Our remote control sends 38 kHz infrared signals, and this part picks them up at the front of a small car. It stands on a horizontal circuit board, 1.6 mm thick, in three 0.8 mm holes at 2.54 mm pitch across the car. From the middle hole, the board's front edge is 4.9 mm ahead; the car may hit a wall there, so nothing may stick out past it. Ultrasonic transducers hang 11 mm above the board, and a light stands 10.6 mm to each side. It must see forward and well to both sides. 4,000 a year, indoors.

The chip is cast in one block of infrared-clear plastic, which is housing and lens in one. The block is transfer-moulded round the lead frame, so the three leads need no assembly.

The body is 5.6 mm wide, 3.2 mm deep and 7 mm tall. A round lens of 4.2 mm bulges from its front and gathers light from the sides as well as from ahead. The lens ends 3.4 mm in front of the leads, 1.5 mm behind the board's edge, so a wall meets the board first.

The body stands 1.4 mm off the board on its leads, away from the solder joints. Its top is then 8.4 mm up, clear of the transducers by more than 2 mm. The leads are 0.45 mm square for the 0.8 mm holes and end 1.3 mm below the board.

The part in FreeCAD (millimetres):

```python
"""Infrared receiver."""

import FreeCAD as App
import Part
from FreeCAD import Vector

PITCH = 2.54
LEAD = 0.45
TAIL_L = 2.9
RECEIVER = (5.6, 3.2, 7)
RECEIVER_LIFT = 1.4
RECEIVER_LENS = 4.2


def row(count, pitch, along="x"):
    places = [(k - (count - 1) / 2) * pitch for k in range(count)]
    return [(p, 0) if along == "x" else (0, p) for p in places]


RECEIVER_PINS = row(3, PITCH)  # TSOP382


def leads(places, size=(LEAD, LEAD, TAIL_L)):
    """Returns a part's leads, down through the board."""
    return Part.makeCompound([
        Part.makeBox(*size, Vector(x - size[0] / 2, y - size[1] / 2, -size[2]))
        for x, y in places
    ])


body = Part.makeBox(*RECEIVER, Vector(-RECEIVER[0] / 2, -RECEIVER[1] / 2, RECEIVER_LIFT))
tails = leads(RECEIVER_PINS, (LEAD, LEAD, TAIL_L + RECEIVER_LIFT))
tails.translate(Vector(0, 0, RECEIVER_LIFT))
lens = Part.makeSphere(
    RECEIVER_LENS / 2,
    Vector(0, 0.3 - RECEIVER[1] / 2, RECEIVER_LIFT + RECEIVER[2] * 0.6),
)
receiver = body.multiFuse([lens] + tails.Solids).removeSplitter()

result = receiver
Part.show(result)
```
